Please design the barrier between a 390 V circuit board and the steel cover above it. It stays with the cover when that is lifted off.

Measured in mm from the case's rear, left, bottom corner (x right, y inward, z up), the cover's flat underside is at z 39.2. The tray's flanges lie against it up to x 9.5 on the left and up to y 9.5 at the rear. On the right the cover's bend begins at x 102.4. The inner end wall's inside face is at y 239.2.

The board covers x 11 to 101 and y 11 to 232. Its tallest live parts reach z 37.6, and bare steel must keep 2.5 of air from them. The space is warm, and the material must be flame-retardant. Yearly need: 100,000.

The tallest live parts are 1.6 mm from the steel where 2.5 mm is asked for, so air alone will not do and a solid film has to make up the difference. I use 0.5 mm flame-retardant polycarbonate with adhesive on one face. It leaves 1.1 mm free above them.

The outline is a plain rectangle, 92 × 220 mm, cut on a steel-rule die. Stuck on from x 10.3 to 102.3 and y 11 to 231, it covers the board except for the last millimetre at the inner end. It stays 0.8 mm clear of the left flange, which lies at the same height, and just short of the cover's bend, where a stiff film would lift.

The corners have a 3 mm radius, so that they do not start to peel.

The part in CadQuery (millimetres):

```python
"""Cover insulator. The origin is the middle of its lower face, which lies at x 56.3, y 121, z 38.7 in the case."""

import cadquery as cq

LINER_T = 0.5
TOP_LINER = (92, 220)
TOP_LINER_R = 3

result = (
    cq.Workplane("XY")
    .rect(*TOP_LINER)
    .extrude(LINER_T)
    .edges("|Z")
    .fillet(TOP_LINER_R)
)
```
